Three status lamps sit on a circuit board inside a roof receiver, but must be seen from its left side. Design one piece that brings a lamp's light out; all three places use the same piece, so 60,000 a year.

From a lamp's centre on the board's top face: the way out is a level hole, its axis 15.7 mm up. It passes an inner wall 10 mm to the left, where it measures 7 mm along the wall by 4 mm high, and widens outward from there. This wall, 1.6 mm thick, shuts the weather out; the 15 mm of space between it and the outer wall is open to spray from below. The outer wall's face is 29.3 mm from the middle lamp and, as the wall curves, 28.9 mm from the other two, measured at the hole's axis; it leans inward by 4° toward the top. Nothing may stick out of it.

Leave at least 1.5 mm above the board for the lamp. The piece is fitted from inside the cover before closing, and must keep rain out once bonded. Sun and -20 to 75 °C.

The light has to turn a right angle, so the piece is a bent bar of clear polycarbonate, which takes the heat and moulds with polished faces. It must be a UV-stabilised grade, as plain polycarbonate yellows in the sun. The tool parts along the bar's middle plane, so the bend needs no slide.

Its section is a rounded slot, 6.9 by 3.9 mm, which enters the inner wall's hole with 0.1 mm of play in all. Rain has to be stopped at this wall, and a gap of 0.05 mm a side is too narrow to fill surely. So a bead of adhesive goes all round the straight 3 mm between the wall and the bend, and lies against the wall's inside once the piece is home. The wider hole in the outer wall leaves room for adhesive too, which holds the end.

The level leg is 28.6 mm long. On its axis it ends 0.3 mm inside the face at the two outer lamps and 0.7 mm inside at the middle one. Its end is square, but the wall leans and curves: a leg of 28.9 mm, flush on its axis at the outer lamps, would stand out there by up to 0.2 mm at the end's upper edge, which isn't allowed. At 28.6 mm that edge stays at least 0.1 mm inside. The upright leg stops 2 mm above the board.

The bend has a 7 mm radius on its middle line. For all straight light to stay inside, polycarbonate of this thickness would need about 8.6 mm, so some leaks at the bend. That is the price of a compact piece. Where adhesive touches the bar, some of the steeper light escapes into it too; the lamps' brightness in sunlight has to be tested with the pieces bonded in.

The part in build123d (millimetres):

```python
"""Light pipe. The origin is where the axes of its two legs meet, 15.7 mm above the lamp's centre on the board; -x is the receiver's left, z is up.

LAMP_X, LAMP_Z and MAIN_Z are places in the whole receiver.
"""

import math
from build123d import *

PCB_T = 1.6
CASE_W = 205
CASE_LEAN = 4
LAMP_Z = 31.3
LAMP_W = 7
LAMP_H = 4
LAMP_X = -71
MAIN_Z = 14


def tan(degrees):
    return math.tan(math.radians(degrees))


def lamp_window(play=0):
    with BuildSketch(Plane.YZ) as window:
        SlotOverall(LAMP_W - play, LAMP_H - play)
    return window.sketch.face()


PIPE_FOOT, PIPE_BEND, PIPE_PLAY = MAIN_Z + PCB_T + 2, 7, 0.1

reach = CASE_W / 2 - LAMP_Z * tan(CASE_LEAN) + LAMP_X - 0.7  # the square end stays inside the leaning, curved wall at all three lamps
with BuildPart() as pipe:  # from over the lamp on the board, round a bend, to the cover's left wall
    with BuildLine():
        FilletPolyline((-reach, 0, 0), (0, 0, 0), (0, 0, PIPE_FOOT - LAMP_Z), radius=PIPE_BEND)
    sweep(Pos(-reach, 0) * lamp_window(PIPE_PLAY))

result = pipe.part
```
